- Holds a video antenna's jack at a drone's tail, and gives the pilot two places to tie on small fittings.
- Datum: midway between two rear standoffs, on the deck; x forward, z up.
- Standoffs: 4.5 mm across, 35 mm high, at y = ±14.5. The mount is held by these alone.
- A top plate lies at z = 35 and reaches back to x = -15. The antenna, up to 20 mm thick, must pass behind it.
- Jack: 6.35 mm thread, 11 mm long, with washer and nut outside. Inside are an 8 mm hexagon, 2.5 mm thick, and an 8 mm tail. It mustn't turn when the antenna is screwed on.
- The cable comes from the front.
- Load: knocks on the antenna in crashes, outdoors.
- 1,000 a year.

A knocked antenna should bend its mount and spring back, so I mould this part in TPU.

Two sleeves, 17 mm high, push over the standoffs. Their 4.25 mm bores are 0.25 mm undersize and grip without screws. Between them a domed hood, open at the front for the cable, carries the jack on a 2 mm wall. The jack leans back 50°, so its axis passes 11 mm from the top plate's rear edge, enough for a 20 mm antenna. Under the wall, a keyway that narrows from 8.05 mm holds the hexagon's flats, so the jack can't turn.

Two rounded prongs run 26.5 mm back from the sleeves' axes and splay by 9°. Each has a 12 mm slot for a cable tie.

The mould parts at z = 7. From there the sleeves draft by 1° and the prongs' sides by 2°. The jack's hole stands aslant to the mould's draw. The hood is therefore moulded closed and the 6.5 mm hole drilled in a jig, which avoids a slide in the mould.

The model, in FreeCAD:

```python
"""Antenna mount. Two sleeves for the rear standoffs, a domed hood for the video antenna's jack, and two slotted prongs for the pilot's own fittings."""

import math
import FreeCAD as App
import Part
from FreeCAD import Vector

TAIL_Y = 14.5
MOUNT_H, MOUNT_PART, SLEEVE_D, SLEEVE_BORE, SLEEVE_EDGE, MOUNT_WALL, MOUNT_DRAFT = 17, 7, 8.6, 4.25, 1, 2, 1
PRONG_SPLAY, PRONG_L, PRONG_OUT, PRONG_EDGE = 9, 26.5, 3, 1.5
PRONG_SLOT, PRONG_SLOT_W = (7.5, 19.5), 2.2
PRONG = [  # guides, from the sleeve's axis out: distance, offset outward, width, underside, top
    (0, 0, 8, 0.6, 14), (4, 1.8, 7.6, 2.4, 11), (10, PRONG_OUT, 6.8, 4.2, 9.8), (18, PRONG_OUT, 6.4, 4.6, 9.6), (PRONG_L, PRONG_OUT, 6.2, 4.8, 9.6)]
HOOD_X, HOOD_Z, HOOD_TILT, HOOD_FRONT = -11, 17, 50, -1
HOOD = [(MOUNT_PART, 15.6, 16), (15, 15.2, 14), (22.5, 11.5, 7.5)]  # the dome: height, reach to the rear, half its width
ROOM_TOP, ROOM_BACK, ROOM_DRAFT = 19.5, -12.8, 4  # the hollow under it
SMA_HOLE = 6.5
SMA_AF = 8
KEYWAY_W, KEYWAY_DEEP, KEYWAY_DRAFT = SMA_AF + 0.05, 3, 0.5  # under the hood; narrows onto the flats of the jack's hexagon


def rounded(corners, grow=0):
    """A polygon of (x, y, corner radius), its sides moved outward by grow."""
    area = sum(a[0] * b[1] - a[1] * b[0] for a, b in zip(corners, corners[1:] + corners[:1]))
    if area < 0:
        corners = corners[::-1]
    points = [Vector(x, y, 0) for x, y, _ in corners]
    bends = []
    for i, (_, _, radius) in enumerate(corners):
        a = (points[i] - points[i - 1]).normalize()
        b = (points[(i + 1) % len(points)] - points[i]).normalize()
        corner = points[i] + Vector(a.y + b.y, -a.x - b.x, 0) * (grow / (1 + a.dot(b)))
        if radius:
            radius += grow
            half_turn = a.getAngle(b) / 2
            reach = radius * math.tan(half_turn)
            middle = corner + (b - a).normalize() * (radius / math.cos(half_turn) - radius)
            bends.append((corner - a * reach, middle, corner + b * reach))
        else:
            bends.append((corner, None, corner))
    edges = []
    for (start, middle, end), following in zip(bends, bends[1:] + bends[:1]):
        if middle is not None:
            edges.append(Part.Arc(start, middle, end).toShape())
        edges.append(Part.LineSegment(end, following[0]).toShape())
    return Part.Wire(edges)


def both_sides(half):
    return half + [(x, -y, r) for x, y, r in half[::-1] if y]


def both_ends(quarter):
    return [(-x, y, r) for x, y, r in quarter[::-1]] + quarter


def window(span, width, radius):
    return both_sides([(span[0], width / 2, radius), (span[1], width / 2, radius)])


def tapered(corners, height, taper):
    """A rounded polygon drawn up from the parting face, or down if the height is negative. It narrows by the taper, in degrees."""
    end = rounded(corners, -abs(height) * math.tan(math.radians(taper)))
    end.translate(Vector(0, 0, height))
    return Part.makeLoft([rounded(corners), end], True, True).translated(Vector(0, 0, MOUNT_PART))


def faired(guides, t):
    """The row at t, from 0 to 1, of a cubic B-spline from the first guide to the last. It is drawn toward the others, and never swings past them."""
    beyond = lambda end, near: [2 * a - b for a, b in zip(end, near)]
    rows, spans = [beyond(*guides[:2]), *guides, beyond(guides[-1], guides[-2])], len(guides) - 1
    k = min(max(int(t * spans), 0), spans - 1)
    s = t * spans - k
    shares = ((1 - s) ** 3, 3 * s ** 3 - 6 * s * s + 4, 3 * (1 - s) ** 3 - 6 * (1 - s) ** 2 + 4, s ** 3)
    return [sum(share * v for share, v in zip(shares, column)) / 6 for column in zip(*rows[k:k + 4])]


def hood_face():
    return App.Placement(Vector(HOOD_X, 0, HOOD_Z), App.Rotation(Vector(0, 1, 0), -HOOD_TILT))


def above_hood(depth=0):
    """All that lies over the hood's flat face, or over a plane at some depth below it."""
    block = Part.makeBox(80, 80, 80, Vector(-40, -40, -depth))
    block.Placement = hood_face()
    return block


def hood_room():
    """The hollow under the antenna jack's hood, from the parting face up."""
    plan = [(ROOM_BACK + 0.5, 5, 1), (-7.5, 9.5, 3), (4, 9.5, 0)]
    room = tapered(both_sides(plan), ROOM_TOP - MOUNT_PART, ROOM_DRAFT)
    room = room.cut(above_hood(MOUNT_WALL + KEYWAY_DEEP))
    keyway = tapered(window((ROOM_BACK, HOOD_FRONT), KEYWAY_W, 1), ROOM_TOP - MOUNT_PART, KEYWAY_DRAFT)
    keyway = keyway.cut(above_hood(MOUNT_WALL))
    return room.fuse(keyway).removeSplitter()


def antenna_prong():
    """The left one, along -x from its sleeve's axis: a rounded bar that swells into the sleeve, with a slot for a cable tie."""
    lean = math.tan(math.radians(2 * MOUNT_DRAFT))
    sections = []
    for k in range(9):
        along, out, width, low, high = faired(PRONG, k / 8)
        flank = [(width / 2 - abs(z - MOUNT_PART) * lean, z, r) for z, r in ((low, PRONG_EDGE), (MOUNT_PART, 0), (high, PRONG_EDGE))]
        section = rounded(both_ends(flank))
        section.Placement = App.Placement(Vector(-along, out, 0), App.Rotation(Vector(1, 1, 1), 120))
        sections.append(section)
    prong = Part.makeLoft(sections, True, False, False, 8)
    tip = min(prong.Faces, key=lambda face: face.CenterOfMass.x)
    prong = prong.makeFillet(PRONG_EDGE - 0.2, tip.Edges)
    for way in (1, -1):
        slot = tapered(window([-x for x in PRONG_SLOT], PRONG_SLOT_W, 0.8), way * MOUNT_PART, -MOUNT_DRAFT)
        prong = prong.cut(slot.translated(Vector(0, PRONG_OUT, 0)))
    return prong


lean, r = math.tan(math.radians(MOUNT_DRAFT)), SLEEVE_D / 2
profile = Part.Face(rounded([(0, 0, 0), (r - MOUNT_PART * lean, 0, 0), (r, MOUNT_PART, 0), (r - (MOUNT_H - MOUNT_PART) * lean, MOUNT_H, SLEEVE_EDGE), (0, MOUNT_H, 0)]))
profile.rotate(Vector(0, 0, 0), Vector(1, 0, 0), 90)
sleeve = profile.revolve(Vector(0, 0, 0), Vector(0, 0, 1), 360)

left = antenna_prong()
right = left.mirror(Vector(0, 0, 0), Vector(0, 1, 0))

sections = []
for z, reach, half in HOOD:
    centre, major, minor = Vector(0, 0, z), Vector(reach, 0, 0), Vector(0, half, 0)
    if half > reach:
        major, minor = Vector(0, half, 0), Vector(-reach, 0, 0)
    sections.append(Part.Wire([Part.Ellipse(centre + major, centre + minor, centre).toShape()]))
mount = Part.makeLoft(sections, True, False, False, 8)

front = Part.makeBox(40, 80, 80, Vector(0, -40, -40))
front.Placement = App.Placement(Vector(HOOD_FRONT, 0, MOUNT_PART), App.Rotation(Vector(0, 1, 0), -MOUNT_DRAFT))
mount = mount.cut(front).cut(above_hood()).cut(hood_room())

for side in (-1, 1):
    mount = mount.fuse(sleeve.translated(Vector(0, side * TAIL_Y, 0)))
for side, prong in ((1, left), (-1, right)):
    place = App.Placement(Vector(0, side * TAIL_Y, 0), App.Rotation(Vector(0, 0, 1), -side * PRONG_SPLAY))
    mount = mount.fuse(prong.transformed(place.toMatrix()))
mount = mount.removeSplitter()

jack_hole = Part.makeCylinder(SMA_HOLE / 2, MOUNT_WALL, Vector(0, 0, -MOUNT_WALL))
jack_hole.Placement = hood_face()
mount = mount.cut(jack_hole)
for side in (-1, 1):
    mount = mount.cut(Part.makeCylinder(SLEEVE_BORE / 2, HOOD[-1][0], Vector(0, side * TAIL_Y, 0)))

result = mount
Part.show(result)
```
